A camera looks down beside a robot's gripper and needs a hood against knocks. 2,000 a year.

Measured outwards from the flat on the gripper's side, and in height from the camera's top face:
- A metal bracket, 40.3 mm wide, reaches 26 mm out and 16 mm up. Its upper side edges are chamfered 1.2 mm. It has an M4 thread in each side, 20 mm out and 10 mm up.
- The camera hangs under it: 39 mm wide, from 6 to 36 mm out, 25 mm high. The lenses are in its lower face and need a free view, so the hood must end at least 5 mm above that face.
- A 3 mm lead rises from the camera 10 mm out, through bracket and hood. Its plug is already fitted and cannot pass a small hole. A slit rubber grommet, 5 mm across, sits round the lead in the bracket and stands 2 mm above the bracket's top.
- The hood must come off without touching the camera or its lead.
- It must not touch the gripper's body. Near the camera this is round, 74 mm across at its widest, with the flat 32 mm from its axis; from 5 mm below the camera's top face it is 70 mm across, without a flat.

The lead comes with its plug on, so a closed box cannot work. The hood is open below and towards the gripper, and slides on from the front. A slot 3.2 mm wide in its roof lets the lead in, ending in a 5 mm hole.

It is a moulded ABS shell, 45 mm wide with 2 mm walls. The sides draft 0.6°. The edges of the open back lean 3°, where the mould's halves shut on each other. The back stays about 2 mm off the gripper at the closest point.

Inside, the roof rests on the bracket's top. At the two M4 screws the walls are within 0.1 mm of the bracket, so tightening does not bend them. The bracket's chamfers clear the 1 mm inside fillets. Round the lead the roof is raised by 2 mm, to make room for the grommet.

The lower edge is 18 mm below the camera's top face, so the lenses stand 7 mm clear. The front reaches 49 mm out, 13 mm past the camera.

The model, in CadQuery:

```python
"""Camera hood.

The origin is on the gripper's axis, in its upper mounting face, with Z up. Outwards is -Y:
the flat on the gripper's side is at Y = -32, and the camera's top face at Z = -93.
"""

import math
import cadquery as cq

CLEAR = {2: 2.4, 2.5: 2.9, 3: 3.4, 4: 4.5, 5: 5.5, 6: 6.6}


def tan(degrees):
    return math.tan(math.radians(degrees))


HOOD_W, HOOD_Y, HOOD_Z, HOOD_SCREW, HOOD_PAD = 45, (-81, -34), (-111, -75), (-52, -83), (34, 14, 2)
BRACKET_Y = (-58, -32)
BRACKET_Z = (-93, -77)
CAMERA_LEAD_Y = -42
CAMERA_LEAD_HOLE = 5
SHELL_WALL = 2
CAMERA_LEAD_SLOT = 3.2
SHELL_DRAFT = 0.6  # the hood's sides lean
SHUT_OFF = 3  # the edges of the hood's open back lean, where the mould's halves shut on each other
SHELL_FILLET = 1


def lead_slot():
    """The camera's lead is laid in from the gripper's side, with its plug on."""
    height = HOOD_Z[1] + HOOD_PAD[2] - BRACKET_Z[0] + 1
    length = BRACKET_Y[1] - CAMERA_LEAD_Y + 1
    plane = cq.Workplane("XY", origin=(0, CAMERA_LEAD_Y, BRACKET_Z[0]))
    hole = plane.circle(CAMERA_LEAD_HOLE / 2).extrude(height)
    slot = plane.center(0, length / 2).rect(CAMERA_LEAD_SLOT, length).extrude(height)
    return hole.union(slot)


def drafted_block(width, length, y, z, height, radius):
    """A block with leaning sides, from y toward the gripper, with its two outward corners rounded."""
    plan = (
        cq.Sketch()
        .push([(0, y + length / 2)])
        .rect(width, length)
        .reset()
        .vertices("<Y")
        .fillet(radius)
    )
    slant = height / math.cos(math.radians(SHELL_DRAFT))  # a tapered extrusion is measured along its side
    return cq.Workplane("XY", origin=(0, 0, z)).placeSketch(plan).extrude(slant, taper=SHELL_DRAFT)


def hood_body(wall=0):
    """The hood's outside, or with a wall the room in it, which is open below and toward the gripper."""
    radius = SHELL_FILLET + 0.5 if wall else 2
    body = drafted_block(
        HOOD_W - 2 * wall, -HOOD_Y[0], HOOD_Y[0] + wall, HOOD_Z[0], HOOD_Z[1] - HOOD_Z[0] - wall, radius
    )
    if wall:
        body = body.faces(">Z").edges().fillet(SHELL_FILLET)
    pad = drafted_block(  # the roof is raised round the lead
        HOOD_PAD[0] - 2 * wall,
        2 * HOOD_PAD[1],
        HOOD_Y[1] - HOOD_PAD[1] - 0.5 + wall,
        HOOD_Z[1] - wall,
        HOOD_PAD[2],
        radius,
    )
    body = body.union(pad)
    if wall:
        body = body.faces(">Z").edges().fillet(SHELL_FILLET)
    return body


def hood_moulding():
    back = cq.Plane(origin=(0, HOOD_Y[1] - 0.5, HOOD_Z[1]), xDir=(1, 0, 0), normal=(0, 1, tan(SHUT_OFF)))
    return (
        hood_body()
        .cut(hood_body(SHELL_WALL))
        .cut(cq.Workplane(back).rect(200, 200).extrude(100))
        .cut(lead_slot())
    )


hood_screws = (
    cq.Workplane("YZ", origin=(0, *HOOD_SCREW))
    .circle(CLEAR[4] / 2)
    .extrude(HOOD_W / 2, both=True)
)

result = hood_moulding().cut(hood_screws)
```
